A driven wheel, 165 mm across its tread, needs its rotating body: 8,000 a year, each carrying 380 N at rest, up to 760 N in hard braking, and up to 12 Nm, at up to 70 °C. Measured outward from the face on which the fixed axle stands, it holds two 6004 bearings (42 x 12 mm) starting at 4.5 and 18.5 mm, a bonded magnet ring of 140 outside and 127.5 inside from 8 to 24 mm, a bonded encoder ring of 116 x 96 from 27.5 to 29 mm, and a polyurethane tread from 8 to 32 mm that is moulded on. A cover 140.7 mm across and 3 thick closes the front over an O-ring of 44 x 2, with one M4 screw at radius 30. The fixed winding inside is 126 mm across and ends at 26.5 mm, its support is open to 54 mm in the middle, and nothing may stand out beyond 37.5 mm.

Turned from bar, 619 cm³ of aluminium would give about 150 cm³ of wheel. At 8,000 a year a drop forging pays, in 6061-T6, then turned in two chuckings, with the pocket milled.

A 5 mm web at the front joins rim and hub and clears the winding by 2.5 mm. The 50 mm hub passes the support's 54 mm opening. A 2 mm rib between the bearings gives each a shoulder, so they are pressed in from both sides.

The bearing seats are drawn 0.035 mm tight, within P7. Heated by 50 K, aluminium outgrows steel by 12e-6 x 50 x 42 = 0.025 mm, so at the drawn size the hub still grips. But P7 allows a seat only 0.017 mm under 42, and a bearing may itself be 0.011 mm under: that pair is 0.006 mm tight when cold and 0.019 mm loose at 70 °C, and its outer ring would creep in the hub. The press fit alone doesn't hold, so both outer rings must also be bonded in with a high-strength retaining compound.

The tread sits in a channel 1.2 mm deep whose lips hold it sideways. Eight holes, 5 mm across and 2.5 deep, key it against torque. They lie at 28 mm, beyond the magnets, where the rim is thicker. The shell is anodised, except in the channel, which is blasted and primed for the polyurethane.

CAD program (FreeCAD, mm):

```python
"""Wheel shell."""

from math import cos, radians, sin

import FreeCAD as App
import Part
from FreeCAD import Vector

HUB_TIGHT = 0.035  # within P7, for C3 bearings; they are bonded in too, as the loosest pair loses its grip at 70 C
TYRE_D = 165
TYRE_Z = (8, 32)
RIM_D, RIM_Z, RIM_CHAMFER = 149, (1.5, 37), 1.5
TYRE_SEAT_D = 146.6  # the floor of a channel, whose lips hold the tyre sideways
TYRE_KEYS, TYRE_KEY, TYRE_KEY_Z = 8, (5, 2.5), 28  # holes in that floor, which the melt fills: across and deep
DISC_D, DISC_T, DISC_SCREW_R = 141, 3, 30
BIG_BEARING = (20, 27, 42, 12)  # 6004: bore, inner ring, outside, width
WHEEL_BEARING_Z = (4.5, 18.5)  # a rib of the hub stands between them
WEB_Z, WEB_FILLET, HUB_D, HUB_Z, HUB_LIP_D = 29, 1.5, 50, WHEEL_BEARING_Z[0], 37
MAGNET_D, MAGNET_Z = (127.5, 140), (8, 24)
SEAL_D, SEAL_DEPTH = 48, 1.55  # step for an O-ring 44 x 2 of 40 Shore A, which one screw squeezes
Z = Vector(0, 0, 1)


def polar(r, angle):
    return r * cos(radians(angle)), r * sin(radians(angle))


def turned(points):
    """Revolves a half section of (radius, z) points about z."""
    corners = [Vector(r, 0, z) for r, z in points]
    half = Part.Face(Part.makePolygon(corners + corners[:1]))
    return half.revolve(Vector(0, 0, 0), Z, 360)


DISC_Z = RIM_Z[1] - DISC_T


def groove(inner_d, outer_d, z0, z1):
    return turned([(inner_d / 2, z0), (outer_d / 2, z0), (outer_d / 2, z1), (inner_d / 2, z1)])


def shell_contours():
    """The rim from the front to the back, the front bores, the magnet seat, the pocket, and the rear bearing's seat."""
    rim, seat, bearing, hub, lip = RIM_D / 2, MAGNET_D[1] / 2 + 0.03, (BIG_BEARING[2] - HUB_TIGHT) / 2, HUB_D / 2, HUB_LIP_D / 2
    (back, front), step, ledge = RIM_Z, DISC_Z - SEAL_DEPTH, MAGNET_D[1] / 2 - 2.5
    rib = (HUB_Z + BIG_BEARING[3], WHEEL_BEARING_Z[1])
    outside = [(rim - RIM_CHAMFER, front), (rim, front - RIM_CHAMFER), (rim, back)]
    bores = [(DISC_D / 2, front), (DISC_D / 2, DISC_Z), (SEAL_D / 2, DISC_Z), (SEAL_D / 2, step), (bearing + 0.3, step), (bearing, step - 0.5), (bearing, rib[1]), (lip, rib[1])]
    magnets = [(seat + 0.5, back), (seat, back + 0.5), (seat, MAGNET_Z[1]), (ledge, MAGNET_Z[1])]
    rear = [(bearing + 0.3, HUB_Z), (bearing, HUB_Z + 0.5), (bearing, rib[0]), (lip, rib[0])]
    return outside, bores, magnets, [(ledge, WEB_Z), (hub, WEB_Z), (hub, HUB_Z)], rear


TYRE_KEY_DIRECTIONS = [Vector(*polar(1, 360 * (k + 0.5) / TYRE_KEYS), 0) for k in range(TYRE_KEYS)]


def make_wheel_shell():
    outside, bores, magnets, hollow, rear = shell_contours()
    shell = turned([*outside, *magnets, *hollow, *rear, *reversed(bores)])
    web_edges = [e for e in shell.Edges if isinstance(e.Curve, Part.Circle) and abs(e.CenterOfMass.z - WEB_Z) < 0.01]
    shell = shell.makeFillet(WEB_FILLET, web_edges)
    cuts = [
        Part.makeCylinder(4 / 2, DISC_Z - (WEB_Z - 2), Vector(DISC_SCREW_R, 0, WEB_Z - 2)),
        groove(TYRE_SEAT_D, TYRE_D, *TYRE_Z),
    ]
    for outward in TYRE_KEY_DIRECTIONS:
        bottom = outward * (TYRE_SEAT_D / 2 - TYRE_KEY[1]) + Z * TYRE_KEY_Z
        cuts.append(Part.makeCylinder(TYRE_KEY[0] / 2, TYRE_KEY[1] + 1, bottom, outward))
    for tool in cuts:
        shell = shell.cut(tool)
    return shell


result = make_wheel_shell()
Part.show(result)
```
